A round cup in a table top hides a folded crank. Please draw the lid that closes it. Datum: the ledge on which the lid rests, and the cup's centre.

The seat is 109.6 mm across at the ledge, opens slightly upward, and ends at the rim 2.5 mm above. The lid should be flush there. Inside the ledge the cup is 103 mm wide, and the crank leaves 5.7 mm free below the ledge.

The lid carries a wire pull: 2.5 mm wire, 44 mm wide between the centres of its legs, its bar 13 mm from its turning axis, its two ends pointing inward and 24 mm apart. The ends spring in from above and must stay in. Lying down, the bar may stand 1 mm proud, so that a fingertip catches it; raised, it should stop just past upright.

People see and touch this surface daily. 3,000 a year.

A visible disc with a shaped pocket, 3,000 times a year, is a zinc die casting, brushed and nickel plated. It is 109 mm across and 2.5 mm thick, which gives 0.6 mm of play and a flush top.

The pull lies in a recess of 51 × 18.5 mm, 4.5 mm deep. With its 1.8 mm floor it hangs 3.8 mm below the ledge, inside the 5.7 mm allowed.

A bridge, 28 mm wide, stands in the recess. The pull's ends reach 2 mm into grooves at its sides. These are open below, so the die can form them without slides, and closed above, so the pull lifts the lid.

Two ribs under the bar hold the pull at a tilt of 13°, with the bar 0.9 mm proud. The recess's back wall is 1.9 mm behind the turning axis and stops the pull 94° further on. The recess has 2° of draft and small radii at its floor.

Between the grooves a solid bridge would be 6.3 mm thick against the disc's 2.5 mm, and likely to leave pores and a sink mark in the visible face: a pocket of 19 × 3 mm, 4.2 mm deep, hollows it from below and leaves about 2 mm all round. Upright walls would drag in the die, so the pocket, the grooves and the ribs have 2° of draft too; the grooves keep the wire's 0.3 mm of play at the turning axis. The recess's upper edge would be sharp where fingers reach in, so it is rounded by 0.3 mm. The bridge's front corners have a radius of 0.7 mm at the floor, so that this rounding can run round them.

CAD program (build123d, mm):

```python
"""Lid."""

import math
from build123d import *

LEAD_IN = 0.5
CORE_DRAFT = 2
ROOT_R = 0.3
LID_D = 109
LID_T = 2.5
LID_EDGE = 0.4
RECESS_W, RECESS_B, RECESS_CORNER = 51, 18.5, 3
RECESS_DEPTH, RECESS_WALL, RECESS_BACK = 4.5, 1.8, 1.9  # the back lies so far behind the pull's axis and stops it
PULL_WIRE, PULL_W, PULL_REACH, PULL_BEND, PULL_TIP = 2.5, 44, 13, 5, 5
PULL_Y = -23
PULL_TILT = 13
PULL_PLAY, PULL_CATCH, PULL_FLOAT = 0.3, 2, 0.4  # the pull is sprung open and catches so deep in the lid's bridge
PULL_AXIS = LID_T - RECESS_DEPTH + PULL_WIRE / 2  # below the lid's underside, so negative
REST_W, REST_PITCH = 5, 28  # two ribs under the pull's bar
POCKET_W, POCKET_B, POCKET_DEPTH = 19, 3, 4.2  # hollows the bridge from below, between the grooves


def half_section(points):
    """The section (radius, z) of a round piece."""
    with BuildSketch(Plane.XZ) as section:
        Polygon(*points, align=None)
    return section.sketch


RECESS_Y = PULL_Y + RECESS_BACK - RECESS_B / 2
RECESS_FLOOR = LID_T - RECESS_DEPTH
PULL_END = PULL_W / 2 - PULL_BEND - PULL_TIP
BRIDGE_W, BRIDGE_B = 2 * (PULL_END + PULL_CATCH), PULL_WIRE + PULL_PLAY + 2 * RECESS_WALL


def lid_recess():
    """The room in which the pull lies, round the bridge that holds its ends."""
    with BuildPart() as recess:
        with BuildSketch(Plane.XY.offset(RECESS_FLOOR)) as outline:
            with Locations((0, RECESS_Y)):
                RectangleRounded(RECESS_W, RECESS_B, RECESS_CORNER)
            with Locations((0, PULL_Y)):
                Rectangle(BRIDGE_W, BRIDGE_B, mode=Mode.SUBTRACT)
            fillet([v for v in outline.vertices() if abs(v.X) < BRIDGE_W / 2 + PULL_FLOAT and v.Y > PULL_Y], LID_EDGE)
            fillet([v for v in outline.vertices() if abs(v.X) < BRIDGE_W / 2 + PULL_FLOAT and v.Y < PULL_Y], LID_EDGE + ROOT_R)  # the upper edge's rounding runs round these
        extrude(amount=RECESS_DEPTH, taper=-CORE_DRAFT)
        fillet(recess.faces().sort_by(Axis.Z)[0].edges(), ROOT_R)
    return recess.part


def pull_groove():
    """The room in which one end of the pull turns: open below, and toward the recess along x. Its draft leaves it true to size at the pull's axis."""
    width, height = PULL_WIRE + PULL_PLAY, RECESS_DEPTH + RECESS_WALL
    spread = (height - width / 2) * math.tan(math.radians(CORE_DRAFT))
    with BuildPart() as groove:
        with BuildSketch(Plane.XY.offset(-height)):
            with Locations((-spread, 0)):
                Rectangle(PULL_FLOAT + PULL_CATCH + LEAD_IN + 2 * spread, width + 2 * spread, align=(Align.MIN, Align.CENTER))
        extrude(amount=height, taper=CORE_DRAFT)
        fillet([e for e in groove.edges() if e.center().X < PULL_CATCH and e.center().Z > -RECESS_DEPTH], ROOT_R)
    return groove.part


def bridge_pocket():
    """The hollow in the bridge, up from its mouth at z = 0."""
    with BuildPart() as pocket:
        with BuildSketch():
            Rectangle(POCKET_W, POCKET_B)
        extrude(amount=POCKET_DEPTH, taper=CORE_DRAFT)
        fillet([e for e in pocket.edges() if e.center().Z > ROOT_R], ROOT_R)
    return pocket.part


recess, groove, pocket, radius = lid_recess(), pull_groove(), bridge_pocket(), LID_D / 2
tilt = math.radians(PULL_TILT)
with BuildPart() as lid:
    revolve(half_section([(0, 0), (radius - LEAD_IN, 0), (radius, LEAD_IN), (radius, LID_T - LID_EDGE), (radius - LID_EDGE, LID_T), (0, LID_T)]), Axis.Z)
    with BuildSketch():  # the recess's wall
        with Locations((0, RECESS_Y)):
            RectangleRounded(RECESS_W + 2 * RECESS_WALL, RECESS_B + 2 * RECESS_WALL, RECESS_CORNER + RECESS_WALL)
    extrude(amount=RECESS_FLOOR - RECESS_WALL, taper=CORE_DRAFT)
    fillet(lid.faces().sort_by(SortBy.AREA)[-2].inner_wires()[0].edges(), LEAD_IN)
    add(recess, mode=Mode.SUBTRACT)
    fillet(lid.faces().sort_by(Axis.Z)[-1].inner_wires()[0].edges(), ROOT_R)  # the recess's upper edge, where fingers reach in
    with BuildSketch(Plane.XY.offset(RECESS_FLOOR)):  # the ribs
        with Locations(*[(x, PULL_Y - PULL_REACH * math.cos(tilt)) for x in (-REST_PITCH / 2, REST_PITCH / 2)]):
            Rectangle(REST_W, PULL_WIRE)
    extrude(amount=PULL_REACH * math.sin(tilt), taper=CORE_DRAFT)
    with Locations((0, PULL_Y, PULL_AXIS + (PULL_WIRE + PULL_PLAY) / 2)), PolarLocations(PULL_END - PULL_FLOAT, 2):
        add(groove, mode=Mode.SUBTRACT)
    with Locations((0, PULL_Y, RECESS_FLOOR - RECESS_WALL)):
        add(pocket, mode=Mode.SUBTRACT)

result = lid.part
```
